This is the face half of a toy robot's head, which closes against a back half on a flat upright seam; sizes run from that seam, the centreline and the foot of the neck. The neck drops into a 16.1 mm wide notch in the torso's 1.6 mm top wall, whose underside is 2.0 mm up at the head's seam and 1.9 mm at the neck's front, and passes four 1.1 mm wires; two 2.6 mm tapping screws come from behind at 12 mm either side, 38.3 mm up. A visor with three 3.4 mm round pegs, 4.2 mm long, covers the face (14 mm either side at 11.3 mm up, and central at 30.8 mm), and two lit eyes, each about 13 x 7 mm, look through it 11.7 mm off centre and 20.8 mm up. Round ear caps of 19.6 mm, with a 21.7 mm brim, are held between the halves at 25.8 mm up. Children handle it indoors, and we need 50,000 a year.

Everything here opens toward the seam or the face, so a two-part mould makes it without slides. I choose ABS with 1.6 mm walls, for its surface and for screws that cut their own thread.

The neck is 16 mm wide, with a 22 mm flange under the torso's wall, so the head can't be pulled out once the torso is closed. A channel 12.8 mm wide runs down it for the wires.

The screw bosses begin 8 mm in front of the seam, and tubes of the back half reach across to them, which allows short screws. Half-round grooves at the sides take the ear caps' brims, and a rib behind each cap stops it from sinking in.

The visor lies in a seat 0.5 mm deep. Its round pegs press into eight-sided holes, 3.3 mm across flats, whose corners give the squeezed plastic somewhere to go. Two shaped windows let the eyes through.

The part in build123d (millimetres):

```python
"""Head front. The seam is z = 0, and y counts from the floor under the robot: the foot of the neck is at y = 232.7."""

import functools
import math
from build123d import *

WALL = 1.6
DRAFT = 1.5
PLAY = 0.15
SEAT = 0.5
PEG = 3.3
PEG_DEPTH = 4.2
COLLAR = 6.4
PILOT, CLEAR, BOSS, WELL, FLOOR = 2.1, 2.9, 5.2, 5.6, 1.6  # for 2.6 mm tapping screws
HEAD_SCREWS = {(12, 271): 8, (-12, 271): 8}
VISOR_PEGS = [(14, 244), (-14, 244), (0, 263.5)]
NECK_HALF, NECK_DEPTH, LAMP = 8, 4.85, (11.7, 253.5)


def both(half):
    """An outline from its right half."""
    return [*half, *((-x, *rest) for x, *rest in reversed(half))]


def twice(*heights):
    return (*heights, *reversed(heights))


HEAD_EDGE = both([(26, 236.8, 4), (29.5, 258, 12), (26, 278.6, 11), (8, 281.4, 8)])
CREST, CREST_REACH = both([(7.5, 270, 0), (6.5, 283, 1.5)]), {"front": 7, "back": 14}
HEAD = {"front": (HEAD_EDGE, (twice(11, 14, 9, 10), None, 6), (twice(16.5, 23, 18, 20), both([(24.5, 237.7), (26.5, 255), (23.5, 271), (7.5, 274.5)]), 5),
                  (26, both([(12, 247), (14, 254), (12, 260), (4, 261)]), 5)),
        "back": (HEAD_EDGE, (13, None, 7), (25, both([(20, 242), (22, 257), (19, 272), (6, 274)]), 4))}
EAR_Z, EAR_R, EAR_X, EAR_CAP = 258.5, 13.5, 30.5, 9.8
VISOR_SEAT = both([(20.5, 239.8, 2.5), (23, 252, 8), (21, 266, 6), (7, 268, 6)])
EYE = [(5.5, 251.5, 2), (13, 249.8, 4), (18.5, 254.5, 2), (16, 257, 2.5), (7.5, 256, 3)]


def lean(depth, degrees=DRAFT):
    return abs(depth) * math.tan(math.radians(degrees))


def inset(outline, by):
    """The outline with each side moved inward, and its roundings to match."""
    p = [Vector(q[0], q[1]) for q in outline]
    turn = math.copysign(1, sum(a.cross(b).Z for a, b in zip(p, p[1:] + p[:1])))
    out = []
    for i, q in enumerate(outline):
        a, b = (Vector(0, 0, turn).cross(v).normalized() for v in (p[i] - p[i - 1], p[(i + 1) % len(p)] - p[i]))
        moved = p[i] + (a + b) * (by / (1 + a.dot(b)))
        out.append((moved.X, moved.Y, *(r and max(r - by * a.cross(b).Z * turn / (1 + a.dot(b)), 0.3) for r in q[2:])))
    return out


def share(rounding, side):
    """The part of a side that a corner's rounding takes: half at most, and no sliver is left."""
    return rounding / side if rounding < 0.45 * side else 0.5


def shares(outline):
    return [tuple(share(q[2], math.dist(q[:2], o[:2])) if len(q) > 2 else 0 for o in (outline[i - 1], outline[(i + 1) % len(outline)])) for i, q in enumerate(outline)]


def spans(points, cuts, closed=True):
    """Control points of the lines and corner curves along a polygon."""
    out = []
    for i, (p, (before, after)) in enumerate(zip(points, cuts)):
        k = (i + 1) % len(points)
        start = p + (points[k] - p) * after
        if before and after:
            out.append([p + (points[i - 1] - p) * before, p, start])
        if (closed or k) and after + cuts[k][0] < 0.999:
            out.append([start, points[k] + (p - points[k]) * cuts[k][0]])
    return out


def patched(rings, cuts, rounds):
    """A solid through rings of points, with rounded corners along and between the rings."""
    faces, columns = [], list(zip(*(spans(ring, cuts) for ring in rings)))
    for column in columns:
        rails = [spans(list(rail), rounds, closed=False) for rail in zip(*column)]
        for net in zip(*rails):
            corners = [net[0][0], net[0][-1], net[-1][-1], net[-1][0]]
            flat = len(net) == len(net[0]) == 2 and abs((corners[1] - corners[0]).cross(corners[2] - corners[0]).normalized().dot(corners[3] - corners[0])) < 1e-9
            faces.append(Face(Wire.make_polygon(corners)) if flat else Face.make_bezier_surface([list(rail) for rail in net]))
    for end in (0, -1):
        faces.append(Face(Wire([Edge.make_bezier(*c[end]) if len(c[end]) > 2 else Edge.make_line(*c[end]) for c in columns])))
    return Solid(Shell(faces))


def pillow(form, wall=0.0):
    """A sculpted half on z = 0; with wall, the room that far inside it, which reaches 1 below the seam."""
    outline, rings, radii = form[0], [[Vector(x, y) for x, y, _ in form[0]]], []
    for height, shape, radius in form[1:]:
        below = [(p.X, p.Y) for p in rings[-1]]
        heights = lambda flat: [height(*q[:2]) for q in flat] if callable(height) else height if isinstance(height, tuple) else [height] * len(flat)
        if shape is None:
            shape = [inset(below, lean(h - p.Z))[i] for i, (h, p) in enumerate(zip(heights(below), rings[-1]))]
        elif not isinstance(shape, list):
            shape = inset(below, shape)
        rings.append([Vector(q[0], q[1], h) for q, h in zip(shape, heights(shape))])
        radii.append(radius)
    top = height if callable(height) else lambda x, y: height
    if wall:
        n = len(outline)
        turn = math.copysign(1, sum(a.cross(b).Z for a, b in zip(rings[0], rings[0][1:] + rings[0][:1])))
        facets = [[(b[(i + 1) % n] - a[i]).cross(b[i] - a[(i + 1) % n]).normalized() * turn for i in range(n)] for a, b in zip(rings, rings[1:])]
        facets.append([Vector(top(0, 0) - top(1, 0), top(0, 0) - top(0, 1), 1).normalized()] * n)
        moved = []
        for k, ring in enumerate(rings):
            moved.append([])
            for i, p in enumerate(ring):
                normals = [f[j] for f in facets[max(k - 1, 0):k + 1] for j in (i - 1, i)]
                a, b, c = (sum((m * m.dot(e) for m in normals), e * 0.04) for e in (Vector(1, 0, 0), Vector(0, 1, 0), Vector(0, 0, 1)))
                pull = sum(normals, Vector()) * (-1.01 * wall / a.dot(b.cross(c)))
                moved[-1].append(p + Vector(pull.dot(b.cross(c)), pull.dot(c.cross(a)), pull.dot(a.cross(b))))
        rings = moved
        rings[0] = [Vector(x, y, -1) for x, y, _ in inset(outline, wall - lean(1))]
        rings[1] = [Vector(*inset(outline, wall + lean(p.Z))[i][:2], p.Z) if form[1][1] is None else p for i, p in enumerate(rings[1])]
    crown = lambda x, y: Vector(x, y, top(x, y) - wall)
    rings[-1] = [crown(p.X, p.Y) for p in rings[-1]]
    middle = sum(rings[-1], Vector()) / len(outline)
    reach = min(radii[-1] / (sum((p - middle).length for p in rings[-1]) / len(outline)), 0.6)
    rings.append([p + (middle - p) * reach for p in rings[-1]] if len(outline) < 5 or len(form) > 3 else [crown(x, y) for x, y in inset([(p.X, p.Y) for p in rings[-1]], min(radii[-1], 1))])
    gaps = [sum((p - q).length for p, q in zip(a, b)) / len(a) for a, b in zip(rings, rings[1:])]
    rounds = [(0, 0), *((share(r, a), share(r, b)) for r, a, b in zip(radii, gaps, gaps[1:])), (0, 0)]
    rounds[-2] = (rounds[-2][0], 1)
    return patched(rings, shares(outline), rounds)


def slab(outline, z0, z1, draft=DRAFT):
    """The outline on z0, drawn to z1 and narrowing on the way."""
    rings = [[Vector(q[0], q[1], z) for q in shape] for z, shape in ((z0, outline), (z1, inset(outline, math.copysign(lean(z1 - z0, abs(draft)), draft))))]
    return patched(rings, shares(outline), [(0, 0), (0, 0)])


def oblong(x, y, width, height, rounding=0.0):
    return [(x + i * width / 2, y + j * height / 2, rounding) for i, j in ((-1, -1), (1, -1), (1, 1), (-1, 1))]


def post(at, d, z0, z1, draft=1.0):
    """A round post or hole of diameter d on z0, narrowing toward z1."""
    base, height = Plane((*at, z0), x_dir=(0.6, 0.8, 0), z_dir=(0, 0, z1 - z0)), abs(z1 - z0)
    return Solid.make_cone(d / 2, d / 2 - height * math.tan(math.radians(draft)), height, base) if draft else Solid.make_cylinder(d / 2, height, base)


def turned(profile, at=Plane.XY):
    """A profile of (radius, height, rounding) turned about the plane's normal."""
    points = [at.from_local_coords((0, -q[0], q[1])) for q in profile]
    edges = [Edge.make_bezier(*s) if len(s) > 2 else Edge.make_line(*s) for s in spans(points, shares(profile))]
    return Solid.revolve(Face(Wire(edges)), 360, Axis(at.origin, at.z_dir))


def union(first, *others):
    return first.fuse(*others) if others else first


def upper(shape, z=0.0):
    """What lies above that height."""
    return shape - Solid.make_box(900, 900, 200, Plane((-450, -450, z - 200)))


def along_x(y=0.0, z=0.0):
    return Plane((0, y, z), x_dir=(0, 1, 0), z_dir=(1, 0, 0))


def polygon(at, across_flats, sides=6):
    r = across_flats / 2 / math.cos(math.pi / sides)
    return [(at[0] + r * math.sin(2 * math.pi * k / sides), at[1] - r * math.cos(2 * math.pi * k / sides), 0) for k in range(sides)]


def flipped(outline):
    return [(-q[0], *q[1:]) for q in reversed(outline)]


def skin(form, at):
    """The height of a form's skin over that place."""
    return max(p.Z for p, _ in form.find_intersection_points(Axis((*at, -5), (0, 0, 1))))


def cut(*shapes):
    add(shapes, mode=Mode.SUBTRACT, clean=False)


def join(*shapes):
    add(shapes, clean=False)


def hollow(room, *standing):
    """Takes the room out of the piece, and leaves the bosses and ribs that stand in it."""
    cut(room.cut(*standing))


def bosses(screws):
    return [post(at, BOSS, z, 45, -0.7) for at, z in screws.items()]


def pilots(screws, form):
    return [post(at, PILOT, z - 0.5, max(z + 7.4, skin(form, at) - 3), 0.5) for at, z in screws.items()]


def tubes(screws):
    return [post(at, WELL + 2.4, -z - 1, 45, -0.6) for at, z in screws.items()]


def screw_wells(screws):
    """Runs the tubes on past the seam to their bosses, and opens them for screw and driver."""
    join(*(post(at, WELL + 2.4, -z - 1, 0, -0.6) for at, z in screws.items()))
    cut(*(post(at, WELL, FLOOR - z, 50, -0.6) for at, z in screws.items()), *(post(at, BOSS + 2 * PLAY, -z, -z - 1.5, -8) for at, z in screws.items()))
    cut(*(post(at, CLEAR, -z - 0.5, FLOOR + 0.5 - z, 0) for at, z in screws.items()))


def collars(places, form):
    return [post(at, COLLAR, skin(form, at) - PEG_DEPTH, 45, -1) for at in places]


def peg_holes(places, form):
    return [slab(polygon(at, PEG, 8), skin(form, at) - PEG_DEPTH - 2, 45, 0) for at in places]


def recess(outline, form):
    return slab(outline, 12, 40, -1) - form


@functools.cache
def face_form(wall=0.0):
    return pillow(HEAD["front"], wall)


@functools.cache
def head_form(side, wall=0.0):
    r, x = EAR_R - wall, EAR_X - wall
    ears = turned([(0, -x), (r - 2, -x, 0.6), (r, 3 - x), (r, x - 3), (r - 2, x, 0.6), (0, x)], along_x(EAR_Z))
    return union(pillow(HEAD[side], wall), upper(ears, -bool(wall)), *([] if wall else [pillow((CREST, (CREST_REACH[side] - 4, None, 2), (CREST_REACH[side] + 3, both([(6.8, 270.5), (5.6, 278.5)]), 0.5)))]))


BRIM_X = EAR_X - 2.9


def head_notches(grow=0.0):
    """For the ear caps with their brims, and the way down the neck."""
    ear = turned([(0, BRIM_X - 0.1), (EAR_CAP + 1.2 + grow, BRIM_X - 0.1), (EAR_CAP + 1.2 + grow, BRIM_X + 1.3 + grow), (EAR_CAP + PLAY + grow, BRIM_X + 1.4 + grow), (EAR_CAP + PLAY + grow, 33), (0, 33)], along_x(EAR_Z))
    return [ear, ear.mirror(Plane.YZ), slab(oblong(0, 236, 2 * (NECK_HALF - WALL + grow), 12), -1, NECK_DEPTH - 1.5 + grow)]


LAMP_Z = 19.4
side = "front"

form = head_form(side)
neck = both([(NECK_HALF + 3, 232.7, 0), (NECK_HALF + 3, 234.6, 0), (NECK_HALF, 234.6, 0), (NECK_HALF, 237.6, 0)])
ribs = [slab(oblong(s * (BRIM_X - 3.5), EAR_Z, 7.1, 1.6), 26, 2, 0.6) for s in (1, -1)]
inside = [*bosses(HEAD_SCREWS), *collars(VISOR_PEGS, form)] if side == "front" else tubes(HEAD_SCREWS)
with BuildPart() as piece:
    join(form, slab(neck, 0, NECK_DEPTH, 0.7))
    hollow(head_form(side, WALL), *ribs, *inside)
    cut(*head_notches())
    if side == "front":
        cut(recess(VISOR_SEAT, face_form(SEAT)))
        cut(*pilots(HEAD_SCREWS, form), *peg_holes(VISOR_PEGS, form), slab(EYE, 20, 30, 0), slab(flipped(EYE), 20, 30, 0))
    else:
        screw_wells(HEAD_SCREWS)
        # A ribbed blade shuts the lamps and their lens in from behind
        join(slab(oblong(0, LAMP[1] + 1.3, 30, 2.1), 24, 1.1 - LAMP_Z, 0.6), slab(oblong(0, LAMP[1] + 3, 2.1, 8), 24, 0.1 - LAMP_Z, 0.6))

result = piece.part
```
